A lift cylinder's rod eye sits on a 30 mm pin between two plates that are 60 mm apart. The eye's inner ring is 37 mm wide and about 37 mm across its faces; the eye's outer head is 70 mm across, set back 5.5 mm from those faces, and must stay free to tilt a little. Something has to keep the eye in the middle of the pin, one piece on each side. The cylinder's working pull of up to 8.4 kN goes straight from eye to pin, so only small side forces arrive here. Assembly is by hand, with the pin pushed through last. Eighty pieces cover a year.

There is 11.5 mm between the eye and each plate. An 11 mm ring fills it with 0.5 mm of play, so it drops in before the pin and the eye still can't wander more than a millimetre in all.

The 30.5 mm bore passes the pin freely even when the ring hangs a little low. The outside is 38 mm: enough to cover the inner ring's face, and small enough to leave the tilting head alone.

It carries no lifting load, so plain S235 does, turned from bar and zinc-plated. Small 0.5 mm chamfers on all edges guide the pin in and leave no burr against the eye.

The model, in CadQuery:

```python
"""Tail ring."""

import cadquery as cq

WELD_PLAY = 0.5  # side room between welded pieces
LIFT_EYE = (30, 70, 37, 110, 27)  # ISO 8139: bore, head, width, length, thread
LINK_W = 60
PIN_D = 30
RING_D = 38

bore = PIN_D + 0.5
outside = RING_D
length = (LINK_W - LIFT_EYE[2]) / 2 - WELD_PLAY
edge = 0.5

result = (
    cq.Workplane("XY")
    .circle(outside / 2)
    .circle(bore / 2)
    .extrude(length)
    .faces("<Z or >Z")
    .edges()
    .chamfer(edge)
)
```
